- Keeps a removable 6 mm pin from sliding out of a bracket. The owner takes it off with one small spanner.
- Datum: the pin's axis, and the bracket's outer face as height zero.
- The pin has a groove of 4.8 mm diameter, from 0.5 to 2.1 mm high, and a short full-diameter end beyond it.
- A washer 8.8 mm across surrounds the pin, its top at 0.8 mm.
- 9.4 mm from the axis stands a small boss, also 0.8 mm high, over an M2 thread in the bracket.
- Worst load: take 100 N along the pin, pulling the keeper onto the washer.
- Outdoor use; 600 a year.

Washer and boss are level, so the keeper can be a flat plate lying on both. I make it 1 mm thick, which leaves 0.3 mm on each side in the groove. Laser-cut stainless steel 304 suits a small flat part that lives in the wet.

The large hole is 6.2 mm, so it passes over the pin's end. Its centre sits 0.6 mm from the pin's axis, toward the screw. Once the plate is slid across, the hole's far edge lies 2.5 mm from the axis, inside the groove, and overlaps the pin's end by nearly 0.5 mm. That crescent is about 2.6 mm², so 100 N presses on it with 39 MPa. A 2.2 mm hole at 9.4 mm takes the M2 screw, which only has to stop the plate sliding back. Rounded ends of 5 and 2.3 mm radius, joined by straight flanks, leave 1.9 mm of metal round the large hole.

CAD program (build123d, mm):

```python
"""Pin keeper. Slips over the pin, and slides sideways into its groove before it is screwed down.

The origin is on the pin's axis, at the plate's underside, 0.8 mm above the bracket's outer face; X points to the screw.
"""

import math
from build123d import *

def polar(radius, angle, about=(0, 0)):
    return (about[0] + radius * math.cos(math.radians(angle)), about[1] + radius * math.sin(math.radians(angle)))


def tangent_length(radius, turn):
    return radius * math.tan(math.radians(abs(turn)) / 2)


def trace(points, closed=True):
    """Lines and arcs through (u, v) or (u, v, corner); a positive corner is a radius, a negative one a chamfer."""
    spots, edges, last, first = [Vector(p[0], p[1]) for p in points], [], None, None
    for k, (point, spot) in enumerate(zip(points, spots)):
        corner, enter, leave, edge = point[2] if len(point) > 2 else 0, spot, spot, None
        if corner and (closed or 0 < k < len(points) - 1):
            back, on = (spots[k - 1] - spot).normalized(), (spots[(k + 1) % len(spots)] - spot).normalized()
            reach = tangent_length(corner, 180 - back.get_angle(on)) if corner > 0 else -corner
            enter, leave = spot + back * reach, spot + on * reach
            edge = Edge.make_tangent_arc(enter, -back, leave) if corner > 0 else Edge.make_line(enter, leave)
        if last is None:
            first = enter
        elif (enter - last).length > 1e-5:
            edges.append(Edge.make_line(last, enter))
        edges += [edge] if edge else []
        last = leave
    if closed and (first - last).length > 1e-5:
        edges.append(Edge.make_line(last, first))
    return edges


class Outline(BaseSketchObject):
    """A closed outline with rounded or chamfered corners."""

    def __init__(self, points, mode=Mode.ADD):
        face = Face(Wire(trace(points)))
        super().__init__(face if face.normal_at().Z > 0 else -face, mode=mode)


def both_sides(half):
    """An outline from its half on the +v side."""
    return [*half, *[(p[0], -p[1], *p[2:]) for p in reversed(half)]]


PASS = {2: 2.2, 2.5: 2.7, 3: 3.2}                         # clearance holes
SLOT_PLAY = 0.2                  # of the large hole over the pin, on the diameter
MOUNT_D = 6
KEEPER_REACH = 9.4
KEEPER_T = 1
KEEPER_GROOVE_D = 4.8
KEEPER_SHIFT, KEEPER_R = (MOUNT_D - KEEPER_GROOVE_D) / 2, (5, 2.3)

eye, tail = (KEEPER_SHIFT, 0), (KEEPER_REACH, 0)
flank = math.degrees(math.acos((KEEPER_R[0] - KEEPER_R[1]) / (tail[0] - eye[0])))
with BuildPart() as keeper:
    with BuildSketch():
        Outline(both_sides([polar(KEEPER_R[0], flank, eye), polar(KEEPER_R[1], flank, tail)]))
        for place, radius, hole in ((eye, KEEPER_R[0], MOUNT_D + SLOT_PLAY), (tail, KEEPER_R[1], PASS[2])):
            with Locations(place):
                Circle(radius)
                Circle(hole / 2, mode=Mode.SUBTRACT)
    extrude(amount=KEEPER_T)

result = keeper.part
```
